This plate closes the front of a robot's welded frame against mud and spray and carries the front bumper; 200 are needed a year. With heights from the ground, it stands on a floor at 120 mm, meets the deck's underside at 278.5 mm, and covers the ends of two 4 mm side plates whose outer faces lie 147 mm either side of centre. Four M5 bumper screws enter from the front, 98 mm either side of centre at heights of 128 and 168 mm, and can be pushed by 770 N acting 60 mm above their middle; three leads of 3 to 5 mm run under the deck between 121 and 135 mm left of centre, with their lowest side at 272 mm, and must lift away with it. A strip of sponge tape, 10 mm high and 3 mm thick, is stuck along the top of the plate's back, 1.2 mm proud, and seals it to the deck.

The plate is welded along its foot and both sides, so it needs no bends: a laser-cut blank of 3 mm S235, 294 mm wide and 158.5 mm high.

The push on the bumper tips its feet. The pull on a screw stays under 770 × 60 / 40 = 1,160 N, even if the two screws of one side take it all. Nobody can hold a nut behind the plate once the deck is on, so four 6.4 mm holes take self-clinching M5 nuts. They are pressed in from behind, where the screw's pull draws them tighter into the plate.

The leads get a notch 20 mm wide and 8 mm deep, open at the top. Its bottom at 270.5 mm clears them by 1.5 mm, and they drop in and lift out with the deck. The sponge tape reaches 8.8 mm below the plate's top, so it covers the notch from behind and closes round the leads. There are no other openings, because the plate has to keep dirt out.

CAD program (build123d, mm):

```python
"""Front bulkhead, drawn flat: x is the robot's right, y the height from the ground, and z runs from the front face to the rear."""

from build123d import *

BOTH = (1, -1)
CLINCH = {4: (5.4, 7.9, 2), 5: (6.4, 8.7, 2), 6: (8.7, 11, 4)}  # self-clinching nuts: shank, body, height
SKIN = 1.5
DECK_Z, SILL_Z = 280, 120
FRONT_Y = 452
BAR_Z = 148
FOOT_SCREW_Z = 20
FRONT_BUMPER = {"wall": FRONT_Y, "bar": 561, "knee": 124, "post": 82, "stay": 98}
PLATE = 3
FLOOR_T = 2
FRAME_X = 147
FRAME_TOP_Z = DECK_Z - SKIN
TAB_L = 30
TAB_PLAY = 0.4
LOOM_X = -128
LOOM_W = 20
LOOM_H = 8


def foot_screws(bumper):
    return [(side * bumper["stay"], BAR_Z + k * FOOT_SCREW_Z) for side in BOTH for k in BOTH]


def circles(diameter, places, plane=Plane.XY):
    with BuildSketch(plane) as sketch:
        with Locations(*places):
            Circle(diameter / 2)
    return sketch.sketch


def upright(start, end, tabs=()):
    """A frame plate from the floor to the deck, with its tabs in the floor."""
    with BuildSketch() as plate:
        with Locations((start, SILL_Z)):
            Rectangle(end - start, FRAME_TOP_Z - SILL_Z, align=(Align.MIN, Align.MIN))
        for at in tabs:
            with Locations((at, SILL_Z)):
                Rectangle(TAB_L, 2 * (FLOOR_T - TAB_PLAY))
    return plate.sketch


def loom_notch():
    """Open upward, so that the shell lays its leads in and lifts them out."""
    with BuildSketch() as notch:
        with Locations((LOOM_X, FRAME_TOP_Z)):
            RectangleRounded(LOOM_W, 2 * LOOM_H, 3)
    return notch.sketch


with BuildPart() as bulkhead:
    with BuildSketch():
        add(upright(-FRAME_X, FRAME_X))
        add(loom_notch(), mode=Mode.SUBTRACT)
        add(circles(CLINCH[5][0], foot_screws(FRONT_BUMPER)), mode=Mode.SUBTRACT)
    extrude(amount=PLATE)

result = bulkhead.part
```
